When a centrifuge rotor's lid is clamped, an anodised aluminium knob turns against the anodised lid. We need something between them that lets the knob turn freely and saves both coatings.

The knob's flat underside is 48 mm across, with a 35 mm boss in the middle that reaches 2.5 mm down into a 35.2 mm recess in the lid. An O-ring in that recess is squeezed correctly when the two flat faces are 1 mm apart. The steady load is 1,800 N; the user turns with up to 5 N m. It works from 2 to 40 °C and is autoclaved at 121 °C unloaded. Grease can't be relied on here. 500 a year.

Sliding dry, surviving the autoclave and sparing the anodising all point to PTFE. A plain ring is turned and parted from tube, with no tooling to pay for.

Thickness is 1 mm, because it sets the squeeze on the O-ring. The outside is 46 mm, 1 mm inside the knob's edge all round.

The bore is 35.5 mm, so the 35 mm boss centres it. The 0.5 mm clearance matters: PTFE shrinks about 0.2 mm here in the cold, and a closer ring would grip the boss.

PTFE creeps under high pressure, so the area counts. The ring has π/4 × (46² − 35.5²) ≈ 670 mm², which brings 1,800 N down to 2.7 MPa.

The part in build123d (millimetres):

```python
"""Thrust washer."""

from build123d import *

KNOB_SEAL_BORE = 31
STEM_CORD = 2
SEAL_FACE_D = KNOB_SEAL_BORE + 2 * STEM_CORD
WASHER_D, WASHER_T, WASHER_BORE = 46, 1, SEAL_FACE_D + 0.5  # PTFE shrinks 0.2 when it is cold
UP = (Align.CENTER, Align.CENTER, Align.MIN)
bore = WASHER_BORE
d = WASHER_D
thickness = WASHER_T

with BuildPart() as washer:
    Cylinder(d / 2, thickness, align=UP)
    Hole(bore / 2)

result = washer.part
```
